A walking toy needs an upper for each boot, left and right. Datum in mm: the floor point under the ankle; y rearward, z up.

- Sole: 53 wide, from y −69 to 43, with its rim at z 3. Screws of 2.6 come up through it at (x, y) 0, −57 and ±15.5, 7.5, out of bosses that end at z 6.
- Rollers on the sole need room up to z 17 at y −40 and 23.
- Two ankle pins lie across at z 32, y 0 and 15. They are 9.5 long, with heads 4.8 across and 1.2 high. After the boot is closed they are pressed in along x from one side, into a seat whose face is at x 4.6. This seat is on two cheeks of the sole, which stand up through the upper to z 36.5, from y −4.5 to 19.5, with the leg's bar and link between them.
- The shin's hollow skirt swings ±7° about y 0, z 32. Inside it is 41 wide at z 36. Its edge rises behind the ankle, from z 25 at y 7 to z 52 at y 11.
- A child pulls with 67 N in any direction.
- 200,000 a year.

Left and right can be one part if the boot is symmetrical, so it is, and 200,000 a year come from one mould. It is ABS, 1.6 mm thick, open at the bottom and drawn upward.

Three posts of 5.2 mm come down to the sole's bosses and take the screws. A straight pull of 67 N is about 22 N a screw.

The opening for the leg has two notches on each side, in line with the ankle pins. They are up to 5.8 mm wide and reach x 15.5. A pin held in front of its seat ends at 4.6 + 9.5 + 1.2 = 15.3 mm, so it just fits.

The upper is narrow at the ankle, so the skirt can swing outside it. A low collar closes the gap in front. Behind, where the skirt's edge rises, a curved tab goes up to z 56 and hides the joint. Toe cap, straps and seams stand 0.7 to 2.1 mm proud, for looks.

The model, in CadQuery:

```python
"""Boot."""

import math
import cadquery as cq


def polar(radius, angle, about=(0, 0)):
    return about[0] + radius * math.cos(math.radians(angle)), about[1] + radius * math.sin(math.radians(angle))


def both(half):
    """A symmetric outline from its half on the positive side."""
    return [*half, *((-p[0], *p[1:]) for p in half[::-1] if p[0])]


def oblong(u0, u1, v0, v1, r=0):
    return [(u0, v0, r), (u1, v0, r), (u1, v1, r), (u0, v1, r)]


LEG_WALL = 1.6
DRAFT = 0.8
PILOT = 2.0
BOSS = 5.2
FAR = 150  # beyond any piece
LINK_Y = 15.0
RIM_Z = 3.0
BOOT = ((-67.5, 9, 8, 2.4), (-65, 16, 16, 2.5), (-58, 22, 23.5, 2.7), (-47, 24.3, 26.5, 2.9), (-34, 23.4, 29.8, 2.8), (-20, 21.6, 30.8, 2.6), (0, 21.6, 32, 2.6), (20, 22.6, 31, 2.9), (33, 22.6, 27, 3.2), (39, 20, 23, 3.2), (41, 14, 17, 3))
BOOT_SCREWS = ((0, -57), (15.5, LINK_Y / 2), (-15.5, LINK_Y / 2))


def bearing(a, b):
    return math.degrees(math.atan2(b[1] - a[1], b[0] - a[0]))


def flipped(outline, side):
    return [(side * p[0], *p[1:]) for p in outline]


def contour(outline, plane, grow=0.0):
    """A closed wire through corners (u, v) or (u, v, radius), moved outward by grow."""
    corners = [cq.Vector(p[0], p[1]) for p in outline]
    sense = math.copysign(1, sum(a.cross(b).z for a, b in zip(corners, corners[1:] + corners[:1])))
    runs = []
    for k, p in enumerate(corners):
        a, b = (p - corners[k - 1]).normalized(), (corners[(k + 1) % len(corners)] - p).normalized()
        turn = math.atan2(a.cross(b).z, a.dot(b))
        p = p + cq.Vector(a.y + b.y, -a.x - b.x) * (sense * grow / (1 + a.dot(b)))
        if len(outline[k]) > 2 and outline[k][2]:
            r = max(outline[k][2] + grow * sense * math.copysign(1, turn), 0.15)
            leg = r * math.tan(abs(turn) / 2)
            runs.append([p - a * leg, p + (b - a).normalized() * (r / math.cos(turn / 2) - r), p + b * leg])
        else:
            runs.append([p])
    runs = [[plane.toWorldCoords(p) for p in run] for run in runs]
    edges = []
    for run, after in zip(runs, runs[1:] + runs[:1]):
        if len(run) == 3:
            edges.append(cq.Edge.makeThreePointArc(*run))
        if (run[-1] - after[0]).Length > 1e-5:
            edges.append(cq.Edge.makeLine(run[-1], after[0]))
    return cq.Wire.assembleEdges(edges)


def prism(outline, a, b, draft, true_at=None):
    """An outline drawn upward from a to b, narrowing by the draft."""
    lean = math.tan(math.radians(draft))
    start = a if true_at is None else true_at
    ends = [contour(outline, cq.Plane.named("XY", (0, 0, s)), -lean * (s - start)) for s in (a, b)]
    return cq.Solid.makeLoft(ends, True)


def turned(at, profile):
    """A profile of (radius, station), revolved about the vertical axis through at."""
    return (
        cq.Workplane("XZ")
        .polyline(profile)
        .close()
        .revolve(360, (0, 0), (0, 1))
        .rotate((0, 0, 0), (0, 0, 1), 37)
        .translate((*at, 0))
    )


def bar(a, b, width):
    """The outline of a rib from a to b."""
    way = bearing(a, b)
    return [polar(width / 2, way + 90, a), polar(width / 2, way - 90, a), polar(width / 2, way - 90, b), polar(width / 2, way + 90, b)]


def totals(steps):
    """The distance run at the start and after each step."""
    run = [0]
    for step in steps:
        run.append(run[-1] + step)
    return run


def step_at(run, s):
    """The index of the step that holds the distance s."""
    return max(k for k in range(len(run) - 1) if run[k] <= s)


def eased(rows, count):
    """Rows at even steps, on curves that pass through the given rows and never overshoot them."""
    steps = [math.hypot(b[0] - a[0], max(abs(b[1] - a[1]), abs(b[2] - a[2]))) for a, b in zip(rows, rows[1:])]
    rates = [[(v - u) / h for u, v in zip(a, b)] for a, b, h in zip(rows, rows[1:], steps)]
    slopes = [rates[0], *([2 * p * q / (p + q) if p * q > 0 else 0 for p, q in zip(a, b)] for a, b in zip(rates, rates[1:])), rates[-1]]
    run, out = totals(steps), []
    for i in range(count):
        s = i * run[-1] / (count - 1)
        k = step_at(run, s)
        t, h = (s - run[k]) / steps[k], steps[k]
        out.append([(1 + 2 * t) * (1 - t) ** 2 * a + t * (1 - t) ** 2 * h * p + t * t * (3 - 2 * t) * b + t * t * (t - 1) * h * q for a, b, p, q in zip(rows[k], rows[k + 1], slopes[k], slopes[k + 1])])
    return out


def arch(half, high, n, lean):
    """Seventeen points evenly along a half section: n = 2 is an ellipse, more is fuller."""
    turns = [k * math.pi / 200 for k in range(101)]
    fine = [(half * abs(math.cos(t)) ** (2 / n) * (1 - lean * math.sin(t) ** (2 / n) * high / half), high * math.sin(t) ** (2 / n)) for t in turns]
    fine.append((0, high + 1e-6))
    run = totals(math.dist(a, b) for a, b in zip(fine, fine[1:]))
    side = []
    for k in range(8):
        s = run[-1] * k / 8
        i = step_at(run, s)
        side.append(tuple(a + (b - a) * (s - run[i]) / (run[i + 1] - run[i]) for a, b in zip(fine[i], fine[i + 1])))
    return [*side, fine[-1], *((-u, h) for u, h in side[::-1])]


def boot(grow=0.0, past=0.0, count=24):
    """The sculpted body, lofted along y and drafted upward.
    Rows are (station, half width, height over the parting, fullness).
    grow moves the surface outward; past lets the body reach beyond the parting."""
    lean = math.tan(math.radians(2))
    rows = eased(BOOT, count)
    middle, reach = (rows[0][0] + rows[-1][0]) / 2, (rows[-1][0] - rows[0][0]) / 2

    def station(s, h):
        return s - lean * h * (s - middle) / reach

    # points are (station, across, height) until they are placed
    grid = [[cq.Vector(station(s, h), u, h) for u, h in arch(half, high, n, lean)] for s, half, high, n in rows]
    wires = []
    for i, row in enumerate(grid):
        before, after = grid[max(i - 1, 0)], grid[min(i + 1, count - 1)]
        ways = [row[min(j + 1, 16)] - row[max(j - 1, 0)] for j in range(17)]
        points = [p + w.cross(b - a).normalized() * grow for p, w, a, b in zip(row, ways, before, after)]
        for j in (0, 16):
            points[j] = cq.Vector(points[j].x, points[j].y, 0)
        stubs = [points[j] - cq.Vector(0, (points[k].y - points[j].y) / points[k].z * 0.5, 1) * max(points[k].z, past + 0.6) for j, k in ((0, 1), (16, 15))]
        points = [stubs[0], *points, stubs[1]]
        if i in (0, count - 1):
            points = [cq.Vector(station(rows[i][0], p.z) + (grow if i else -grow), p.y, p.z) for p in points]
        points = [cq.Vector(p.y, p.x, p.z + RIM_Z) for p in points]
        wires.append(cq.Wire.assembleEdges([
            cq.Edge.makeSpline(points, parameters=list(range(19))),
            cq.Edge.makeLine(points[-1], points[0]),
        ]))
    above = cq.Workplane(origin=(0, 0, RIM_Z - past)).box(2 * FAR, 2 * FAR, FAR + past, centered=(True, True, False))
    return cq.Workplane(obj=cq.Solid.makeLoft(wires)).intersect(above)


def post(at, tip, root):
    """A screw boss, from its tip to its root."""
    return turned(at, [(0, tip), (BOSS / 2, tip), (BOSS / 2 + (root - tip) * math.tan(math.radians(DRAFT)), root), (0, root)])


def pilot(at, tip, floor):
    """The cored hole of a boss, with its lead-in."""
    return turned(at, [(0, tip - 1), (PILOT / 2 + 0.3, tip - 1), (PILOT / 2 + 0.3, tip), (PILOT / 2, tip + 0.3), (PILOT / 2 - 0.0105 * (floor - tip), floor), (0, floor)])


def boot_opening():
    """Two notches in each side let the ankle pins be pressed with the boot closed."""
    notches = [corner for y in (0, LINK_Y) for corner in ((11, y - 2.9), (15.5, y - 2.7, 1), (15.5, y + 2.7, 1), (11, y + 2.9))]
    return prism(both([(11, -20, 3), *notches, (5.5, LINK_Y + 6)]), 22, 60, -1)


def heel_tab():
    """A curved wall behind the ankle, rounded at the top, on a low collar."""
    wall = prism(both([(6.5, 28.2, 9), (17.5, 22.6), (17, 19.8), (6, 25.3, 8)]), 22, 57, DRAFT)
    front = contour(both([(19, 20), (16.5, 39, 1), (13.3, 40), (13, 56, 11)]), cq.Plane.named("XZ", (0, 10, 0)))
    return cq.Workplane(obj=wall).intersect(cq.Workplane(obj=cq.Solid.extrudeLinear(front, [], cq.Vector(0, 25, 0))))


def instep():
    """The collar that closes the gap under the front of the shin."""
    return prism(both([(7, -26, 12), (13.8, -23), (13, -21), (6.7, -23.9, 10)]), 26, 40, DRAFT)


def overlay(grow, outlines):
    """Panels of the given outlines, standing out from the boot by grow."""
    tops = [prism(outline, RIM_Z, 50, 1, true_at=25) for outline in outlines]
    return boot(grow).intersect(cq.Workplane(obj=cq.Compound.makeCompound(tops)))


toe_cap, counter = both([(30, -75), (30, -43), (15, -58.5)]), both([(17, 18.5), (19.8, -8), (30, -8), (30, 50)])
vamp = both([(9, -55, 2), (12.5, -49.5), (11.5, -41), (21.5, -30.5), (30, -30.5), (30, -24.5), (19, -24.5), (13, -33.8)])
seam = bar((13, -57), (17, -70), 1.2)
side_panels = [flipped(outline, side) for outline in (oblong(20.5, 30, 4, 23), seam) for side in (1, -1)]
straps = [oblong(-half, half, y, y + 3, 1) for half, y in ((5, -53.5), (8, -48))]
buckles = [flipped(oblong(15.5, 19.5, -31, -27), side) for side in (1, -1)]

cavity = boot(-LEG_WALL, 1)
for at in BOOT_SCREWS:
    cavity = cavity.cut(post(at, RIM_Z + 3, 45))

upper = (
    boot()
    .union(overlay(0.7, [toe_cap, counter]))
    .union(overlay(1.4, [vamp, *side_panels]))
    .union(overlay(2.1, [*straps, *buckles]))
    .union(heel_tab())
    .union(cq.Workplane(obj=instep()))
    .cut(cavity)
    .cut(cq.Workplane(obj=boot_opening()))
)
for at in BOOT_SCREWS:
    upper = upper.cut(pilot(at, RIM_Z + 3, 24))

result = upper
```
